A 1,300 rpm motor drives a sweeper's brush at 580 rpm through a Z-section V-belt and a brush pulley of 112 mm pitch diameter, and this part sits on the motor's 14 mm shaft. From the outer face of the plate that carries the motor, the belt's middle lies at 16 mm, the shaft ends at 23 mm, and its 5 x 5 mm key runs from 1 to 21 mm; the shaft end has no thread, so the part must hold itself in place. Four screw heads, 10.5 mm wide, stand on a 70 mm circle round the shaft, the peak torque is 4 Nm, and 100 are used a year.

The pitch diameter is 112 x 580 / 1,300 = 50 mm, so the outside is 54 mm, and ISO 4183 asks for a 34° groove at this size. That also clears the screw heads, which leave 59 mm between them.

With no thread in the shaft, an M4 set screw holds the pulley by pressing on the key. It needs a boss beside the groove: 30 mm across and 8 mm long, which gives 5.7 mm of thread above the keyway. A thread that short is why I choose steel over aluminium.

The pulley starts 1 mm off the plate and ends level with the shaft, 22 mm in all. The key's load is small: 570 N on 15 x 2 mm is 19 MPa. It is turned from free-cutting bar, reamed, tapped and broached.

The part in FreeCAD (millimetres):

```python
"""Motor pulley.

Its z axis is the shaft's, and z = 0 is the boss's end, 1 mm off the outer face of the motor's plate.
ARM_IN (the plate's inner face), BELT_X and SPINDLE_END (the shaft's end) are measured from the machine's middle.
"""

import math
import FreeCAD as App
import Part
from FreeCAD import Vector

ARM_IN = 278
ARM_T = 6
SPINDLE_END = 307
BELT_X = 300
BELT_WIDTH = 10
GROOVE_DEPTH = 9
SMALL_PULLEY = 54
GROOVE_ANGLE = {SMALL_PULLEY: 34}  # ISO 4183, section Z


def keyway(width, depth):
    return Part.makeBox(depth, width, 30, Vector(0, -width / 2, 0))


MOTOR_KEYWAY = (5.02, 9.3)
MOTOR_PULLEY_X = ARM_IN + ARM_T + 1


def vee(diameter, middle, depth):
    """The section of a V-groove or of the belt in it, as r, z."""
    narrow = BELT_WIDTH / 2 - depth * math.tan(math.radians(GROOVE_ANGLE[diameter] / 2))
    return [(diameter / 2, middle - BELT_WIDTH / 2), (diameter / 2 - depth, middle - narrow), (diameter / 2 - depth, middle + narrow), (diameter / 2, middle + BELT_WIDTH / 2)]


boss = 30 / 2
boss_top = 8
rim = SMALL_PULLEY / 2
bore = 14.02 / 2
top = SPINDLE_END - MOTOR_PULLEY_X
chamfer = 0.5

# The half section, as r, z; each outside corner is chamfered.
outline = [
    (bore + chamfer, 0),
    (boss - chamfer, 0),
    (boss, chamfer),
    (boss, boss_top),
    (rim - chamfer, boss_top),
    (rim, boss_top + chamfer),
    *vee(SMALL_PULLEY, BELT_X - MOTOR_PULLEY_X, GROOVE_DEPTH),
    (rim, top - chamfer),
    (rim - chamfer, top),
    (bore + chamfer, top),
    (bore, top - chamfer),
    (bore, chamfer),
]
points = [Vector(r, 0, z) for r, z in outline]
half_section = Part.Face(Part.makePolygon(points + points[:1]))

part = half_section.revolve(Vector(0, 0, 0), Vector(0, 0, 1), 360)
part = part.cut(keyway(*MOTOR_KEYWAY))
part = part.cut(Part.makeCylinder(4 / 2, 16, Vector(0, 0, 4), Vector(1, 0, 0)))

result = part.removeSplitter()
Part.show(result)
```
